Two upright side members, 42 mm apart inside a foam airplane body, tie wings, motor, battery and added load together; 6,000 are needed a year, and each takes 24 N up from the wing, 12 N down from the added load, 5 N down from the battery and electronics, half of 8 N thrust and, in a tail-first landing, 80 N up at the rear bulkhead. From the axis of the 8 mm wing tube, a 3 mm wing pin lies 68 mm aft and 2.3 mm down, a 14 mm wide window for the wing catch 16 mm aft, its upper edge 1.7 mm up, and a 15 mm long connector 39 mm aft and 1.7 mm down, in the middle of a 24 x 10 mm board that is glued to the member's outer face and has solder joints over 21 mm of its length. Plates 1 mm thick join with 12 mm tabs at 51.8 mm down (190, 132 and 78 mm ahead), 14.3 mm down (17 ahead, 21 aft) and 1.8 mm down (34 ahead); 2 mm bulkheads join with 8 mm tabs, one starting 57 mm aft (4.3 and 24.3 mm down), one 101 mm aft (5.8 mm down), and the body leaves room from 212 mm ahead to 107 mm aft and from 57 mm down to 8 mm up, its floor rising to 16 mm down at the rear and its roof falling to 28 mm down at the front.

Everything that this member joins lies in one plane, so a flat plate does it. I rout it from 1 mm phenolic laminate, which costs less than carbon sheet. The wing tube's 24 N on an 8.1 mm hole is only 3 MPa of bearing pressure, and 3.6 mm of sheet remains above the hole. The landing's 80 N gives about 6 MPa in the glue on the long sides of the rear mortise.

The thin plates' tabs enter round-ended slots of 13.2 x 1.1 mm, longer than the tab so that its square corners clear the ends. The bulkheads' mortises are 8.1 x 2.1 mm with a 1.2 mm hole drilled at each corner, since the cutter can't leave a sharp one.

Six windows take out weight and leave uprights of 5 to 6 mm between the front five. The lower edge rises towards the motor, following the body's floor. The outline has no left or right hand, so one cutting path serves both sides.

CAD program (build123d, mm):

```python
"""Frame side, drawn flat: x runs aft from the body's nose and y up from its belly, so the wing tube's axis is at (254, 70.3)."""

import math
from build123d import *

M2_CLEAR = 2.4
M25_CLEAR = 2.9
GAP = 0.1  # glue line round what is set into foam
SHEET, PLATE, BULKHEAD = 1, 1.5, 2
FRAME_HALF = 21
BAY_HALF = FRAME_HALF + SHEET
SLOT_PLAY, RELIEF, CORNER_HOLE_D = 0.1, 1.1, 1.2
TRAY_Z, TRAY_Y, TRAY_TABS, TAB = 18, (46, 202), (64, 122, 176), 12
LOAD_Z, LOAD_Y, LOAD_LONG, LOAD_TABS = 55.5, 256, 56, (237, 275)  # the added load hangs from a plate at the balance point
DECK_Z, DECK_Y = 68, (204, 236)
FORMER_Y, FIREWALL_Y = 311, 355
FORMER_TABS, FIREWALL_TAB, BULKHEAD_TAB = (46, 66), 64.5, 8
SIDE_OUTLINE = [(44, 14, 3), (276, 14, 20), (361, 55, 3), (361, 71.5, 3), (305, 78, 20), (248, 78, 10), (243, 76, 10), (202, 76, 4), (190, 54, 6), (44, 39, 3)]
SIDE_WINDOWS = [
    [(50, 22.5, 2), (82, 22.5, 2), (82, 38.5, 2), (50, 35, 2)],
    [(87, 23, 3), (140, 23, 3), (140, 44, 3), (87, 39, 3)],
    [(146, 23, 3), (190, 23, 3), (190, 38, 3), (178, 47, 3), (146, 44, 3)],
    [(205, 19, 3), (253, 19, 3), (253, 51, 3), (196, 51, 3), (196, 26, 3)],
    [(259, 19, 3), (275, 19, 10), (305, 33.5, 3), (305, 59, 3), (292, 59, 3), (286, 51, 3), (259, 51, 3)],
    [(318, 40, 2), (349, 55, 2), (349, 62, 2), (318, 62, 2)],
]
BATTERY = (34, 106, 22)
STRAP_WIDE, STRAP_THICK, STRAP_Y = 16, 1, 97
VTX_Y = 65
VTX_HOLES = 25.5
FC_Y = 176.5
FC_HOLES = 30.5
JOINER_Y = 254
JOINER_Z = 70.3
JOINER = (8, 6)
PIN_D = 3
PIN_AT = (322, 68)
RIB_OUTLINE = [(241, 63.2, 2), (329, 63.2, 2), (329, 70.2, 2), (305, 73.8, 10), (280, 76, 1), (241, 76, 2)]
PLUG_AT = (293, 68.6)
LATCH_Y = 270
TONGUE_HALF = 5.5
HOOK_Z = 70.5
HOOK_THICK = 1.4
BUTTON_STROKE = 0.7
BOOM_Z = 66
BOOM_WAY_D = 6.4
PILOT_D = 11
EAR_X = 17.3
NUT_HOLE_D = 4.2
CLAMP_SCREWS = [(-8.5, -3.8), (-8.5, 3.8)]
FIN_ROWS = [(70, 562, 8), (166, 637, 6.5)]
RUDDER_HINGE = (651, 76)
RUDDER_SWEEP = 28
POST_AHEAD, POST_FOOT, POST_PEGS, POST_PEG_D = (28, 15), 72, (-10, 10), 3
TENON_Z = 155


def corners(points, grow=0):
    """Each corner (u, v, radius) of an outline grown by an amount: where its rounding starts, its middle, where it ends, and its radius (+ turns left)."""
    flat = [Vector(p[0], p[1]) for p in points]
    hand = math.copysign(1, sum(a.cross(b).Z for a, b in zip(flat, flat[1:] + flat[:1])))
    out = []
    for k, here in enumerate(flat):
        come, go = (here - flat[k - 1]).normalized(), (flat[(k + 1) % len(flat)] - here).normalized()
        turn = math.atan2(come.cross(go).Z, come.dot(go))
        way = math.copysign(1, turn)
        here += Vector(come.Y + go.Y, -come.X - go.X) * (hand * grow / (1 + come.dot(go)))
        radius = max(points[k][2] + grow * way * hand, 0.2) if len(points[k]) > 2 else 0
        back = radius * math.tan(abs(turn) / 2)
        out.append((here - come * back, here + (go - come).normalized() * (radius / math.cos(turn / 2) - radius), here + go * back, radius * way))
    return out


def outline(points, grow=0):
    bends, edges = corners(points, grow), []
    for (start, middle, end, radius), after in zip(bends, bends[1:] + bends[:1]):
        if radius:
            edges.append(Edge.make_three_point_arc(start, middle, end))
        if (after[0] - end).length > 1e-6:
            edges.append(Edge.make_line(end, after[0]))
    return Wire(edges)


def rectangle(u0, u1, v0, v1, radius=0):
    return [(u, v, radius) if radius else (u, v) for u, v in ((u0, v0), (u1, v0), (u1, v1), (u0, v1))]


SWEEP = math.radians(RUDDER_SWEEP)


def hinge_y(z):
    return RUDDER_HINGE[0] + (z - RUDDER_HINGE[1]) * math.tan(SWEEP)


def on_fin(along, ahead):
    """y and z of a point that far up the rudder's hinge and that far ahead of it."""
    return RUDDER_HINGE[0] + along * math.sin(SWEEP) - ahead * math.cos(SWEEP), RUDDER_HINGE[1] + along * math.cos(SWEEP) + ahead * math.sin(SWEEP)


def fin_band(front, rear, low, high):
    """The outline between two lines ahead of the hinge and two heights."""
    return [(hinge_y(z) - ahead / math.cos(SWEEP), z) for ahead, z in ((front, low), (rear, low), (rear, high), (front, high))]


FIN_TOP = FIN_ROWS[-1][0]
POST_BAND = fin_band(*POST_AHEAD, POST_FOOT, TENON_Z)
TENON_Y = (POST_BAND[3][0], POST_BAND[2][0])
POST_OUTLINE = [(*p, 1.5) for p in (*POST_BAND[:3], (TENON_Y[1], FIN_TOP), (TENON_Y[0], FIN_TOP), POST_BAND[3])]
POST_HOLES = [on_fin(along, sum(POST_AHEAD) / 2) for along in POST_PEGS]


def tabbed(low, high, tabs, long):
    """The edge at +x, rising in y, with tabs that reach through the frame's side; a notch beside each root clears the cutter's radius."""
    points = [(FRAME_HALF, low)]
    for middle in tabs:
        rise = [(FRAME_HALF, -long / 2 - 2 * RELIEF - 0.2), (FRAME_HALF - RELIEF - 0.2, -long / 2 - 2 * RELIEF - 0.2, RELIEF), (FRAME_HALF - RELIEF - 0.2, -long / 2, RELIEF), (BAY_HALF - GAP, -long / 2, 0.5)]
        points += [(x, middle + y, *r) for x, y, *r in rise] + [(x, middle - y, *r) for x, y, *r in reversed(rise)]
    return points + [(FRAME_HALF, high)]


def symmetric(half):
    return half + [(-x, y, *r) for x, y, *r in reversed(half)]


def square(y, side):
    return [(i * side / 2, y + j * side / 2) for i in (-1, 1) for j in (-1, 1)]


def slot_for(centre, tab, thick, angle=0):
    return centre, tab + thick + 2 * SLOT_PLAY, thick + SLOT_PLAY, angle


def strap_slots(y):
    return [slot_for((side * (STRAP_X + 0.2), y), STRAP_WIDE, PLATE, 90) for side in (1, -1)]


MOTOR_SCREWS = [(EAR_X, 0), (-EAR_X, 0)]
MORTISES = [rectangle(y, y + BULKHEAD, z - BULKHEAD_TAB / 2, z + BULKHEAD_TAB / 2) for y, z in (*((FORMER_Y, z) for z in FORMER_TABS), (FIREWALL_Y, FIREWALL_TAB))]
MORTISE_CORNERS = [(corner.X, corner.Y, CORNER_HOLE_D) for mortise in MORTISES for corner in outline(mortise, SLOT_PLAY / 2).vertices()]
BOARD_WINDOW = rectangle(PLUG_AT[0] - 11.4, PLUG_AT[0] + 11.4, PLUG_AT[1] - 3.6, PLUG_AT[1] + 3.6, RELIEF)
LATCH_WINDOW = (LATCH_Y - TONGUE_HALF - 1.5, LATCH_Y + TONGUE_HALF + 1.5, HOOK_Z - 2.6)
STRAP_X = BATTERY[0] / 2 + STRAP_THICK / 2
RIB_NOTCH = [(LATCH_WINDOW[1], RIB_OUTLINE[4][1]), (LATCH_WINDOW[1], HOOK_Z - BUTTON_STROKE, RELIEF), (LATCH_WINDOW[0], HOOK_Z - BUTTON_STROKE, RELIEF), (LATCH_WINDOW[0], RIB_OUTLINE[4][1])]
PLATES = {
    "frame_side": dict(
        thick=SHEET, outline=SIDE_OUTLINE, windows=[*SIDE_WINDOWS, BOARD_WINDOW, rectangle(*LATCH_WINDOW, HOOK_Z + HOOK_THICK + 0.1, RELIEF)],
        slots=[slot_for((y, z + SHEET / 2), TAB, SHEET) for z, tabs in ((TRAY_Z, TRAY_TABS), (LOAD_Z, LOAD_TABS), (DECK_Z, [sum(DECK_Y) / 2])) for y in tabs], mortises=MORTISES,
        holes=[(JOINER_Y, JOINER_Z, JOINER[0] + 0.1), (*PIN_AT, PIN_D + 0.1), *MORTISE_CORNERS]),
    "tray": dict(  # closed over the video transmitter; a finger passes the strap through the first window
        thick=SHEET, outline=symmetric(tabbed(*TRAY_Y, TRAY_TABS, TAB)), windows=[rectangle(-11.5, 11.5, 86, 108, 4), rectangle(-10, 10, 141, 155, 4), rectangle(-6, 6, 166, 196, 3)], slots=strap_slots(STRAP_Y),
        holes=[*((x, y, 3.4) for x, y in square(FC_Y, FC_HOLES)), *((x, y, M2_CLEAR) for x, y in square(VTX_Y, VTX_HOLES))]),
    "load_plate": dict(
        thick=SHEET, outline=symmetric(tabbed(LOAD_Y - LOAD_LONG / 2, LOAD_Y + LOAD_LONG / 2, LOAD_TABS, TAB)), windows=[rectangle(-13, 13, y - 4, y + 6, 3) for y in (LOAD_TABS[0], LOAD_TABS[1] - 2)],
        slots=strap_slots(LOAD_Y), holes=[]),
    "deck": dict(thick=SHEET, outline=symmetric(tabbed(*DECK_Y, [sum(DECK_Y) / 2], TAB)), windows=[rectangle(-14, 14, DECK_Y[1] - 10, DECK_Y[1] - 2.5, 2)], slots=[], holes=[]),
    "former": dict(
        thick=BULKHEAD, outline=symmetric([(14, 32, 3), *tabbed(36, 74, FORMER_TABS, BULKHEAD_TAB), (17, 77, 3)]), windows=[rectangle(-15.5, 15.5, 37, 56, 4)], slots=[],
        holes=[(0, BOOM_Z, BOOM_WAY_D), *((x, BOOM_Z + y, M25_CLEAR) for x, y in CLAMP_SCREWS)]),
    "firewall": dict(  # a beam, so that air passes over and under it into the motor
        thick=BULKHEAD, outline=symmetric([*tabbed(58, 71.4, [FIREWALL_TAB], BULKHEAD_TAB), (12, 71.4, 4), (4, 75, 6)]), windows=[], slots=[],
        holes=[(0, BOOM_Z, PILOT_D + 0.1), *((x, BOOM_Z + y, NUT_HOLE_D) for x, y in MOTOR_SCREWS)]),
    "root_rib": dict(thick=PLATE, outline=[*RIB_OUTLINE[:5], *RIB_NOTCH, RIB_OUTLINE[5]], windows=[BOARD_WINDOW], slots=[], holes=[(JOINER_Y, JOINER_Z, JOINER[0] + 0.1), (*PIN_AT, PIN_D + 0.1)]),
    "fin_post": dict(thick=PLATE, outline=POST_OUTLINE, windows=[], slots=[], holes=[(y, z, POST_PEG_D) for y, z in POST_HOLES]),
}
name = "frame_side"

sizes = PLATES[name]
with BuildPart() as piece:
    with BuildSketch():
        add(Face(outline(sizes["outline"]), [outline(window) for window in sizes["windows"]]))
        for centre, long, wide, angle in sizes["slots"]:
            with Locations(centre):
                SlotOverall(long, wide, rotation=angle, mode=Mode.SUBTRACT)
        for mortise in sizes.get("mortises", ()):
            add(Face(outline(mortise, SLOT_PLAY / 2)), mode=Mode.SUBTRACT)
        for x, y, d in sizes["holes"]:
            with Locations((x, y)):
                Circle(d / 2, mode=Mode.SUBTRACT)
    extrude(amount=sizes["thick"], dir=(0, 0, 1))

result = piece.part
```
